Six rope sheaves per machine each turn on a fixed axle between two steel cheeks. At 12 machines that is 72 axles a year.

From the sheave's middle plane:
- The cheeks reach from 33.5 to 45.5 mm on both sides, with 52 mm holes.
- Two bearings of 40 mm bore, with a spacer between them, fill -26.5 to 26.5.
- On the positive side a flanged bush of 40 mm bore runs from 26.5 to 44.5. Its flange rests on the cheek's inner face.
- A cap on that cheek's outer face is pulled by an M16 screw, which reaches 25 mm into the axle.

The axle goes in from the negative side and must clamp both inner rings. The worst load is 95 kN across the sheave, shared by the two bearings, when a log snags. Expect rain and grit.

One screw has to hold the axle and clamp the bearings, so I turn the axle in steps from 42CrMo4.

The 51.9 mm shoulder fills the near cheek's hole and ends at -26.5, against the first inner ring. Tightening the screw draws the shoulder through both rings and the spacer onto the flanged bush. The far cheek is then gripped between bush and cap. The 76 mm head stays 0.5 mm off its cheek; if it touched first, the rings would stay loose.

The bearings sit on 39.98 mm. With 47.5 kN on each, 15 mm from the middle, and the cheeks' centres at 39.5 mm, the moment is 47.5 × 24.5 = 1,164 N m. On 6,180 mm³, less the thread's bore, that makes 188 MPa. The axle stops at 44.5, 1 mm short of the cheek's face, so the cap bears on the cheek and not on the axle. The M16 thread is 28 mm deep.

The part in build123d (millimetres):

```python
"""Sheave axle. Its shoulder reaches through the outer cheek, and the screw clamps both inner rings to the bush in the other."""

from math import radians, tan
from build123d import *

SHEAVE_BEARING, SPACER = (40, 90, 23), 7  # 6308 on the skyline, NJ 308 in the outlet
CHEEK = 12
CHEEK_IN = 1.5 * SPACER + SHEAVE_BEARING[2]
CHEEK_OUT = CHEEK_IN + CHEEK
AXLE_D, AXLE_HOLE = SHEAVE_BEARING[0], 52
PITCH = {4: 0.7, 5: 0.8, 6: 1, 8: 1.25, 10: 1.5, 12: 1.75, 16: 2, 18: 1, 20: 2.5, 22: 1.5, 60: 2}
CUT = Mode.SUBTRACT


def outline(corners):
    """A polygon; a third number rounds that corner."""
    with BuildSketch() as sketch:
        Polygon(*[corner[:2] for corner in corners], align=None)
        for corner in corners:
            if len(corner) == 3 and corner[2]:
                fillet(sketch.vertices().sort_by_distance((*corner[:2], 0))[0], corner[2])
    return sketch.sketch


def turned(profile, mode=Mode.ADD):
    revolve(Plane.XZ * outline(profile), Axis.Z, mode=mode)


def stepped(steps, bores=(), edge=0.5):
    """A turned profile from (diameter, from, to) steps outside and inside, with its four ends chamfered."""
    def side(run, way):
        points = [(d / 2, z) for d, start, end in run for z in (start, end)]
        (r0, z0), (r1, z1) = points[0], points[-1]
        return [(r0 - way * edge, z0), (r0, z0 + edge), *points[1:-1], (r1, z1 - edge), (r1 - way * edge, z1)]
    return side(steps, 1) + (side(bores, -1)[::-1] if bores else [(0, steps[-1][2]), (0, steps[0][1])])


def blind_thread(d, face, way, depth):
    """A tapped hole on the axis, with the tap drill's run-on and point."""
    core, run_on = (d - PITCH[d]) / 2, depth + 3 * PITCH[d]
    turned([(r, face + way * z) for r, z in [(0, 0), (d / 2, 0), (d / 2, depth), (core, depth), (core, run_on), (0, run_on + core * tan(radians(20)))]], CUT)


head, shoulder, end = -CHEEK_OUT - 0.5, SPACER - CHEEK_IN, CHEEK_OUT - 1
with BuildPart() as axle:
    turned(stepped([(76, head - 8, head), (AXLE_HOLE - 0.1, head, shoulder), (AXLE_D - 0.02, shoulder, end)], edge=1))
    blind_thread(16, end, -1, 28)

result = axle.part
```
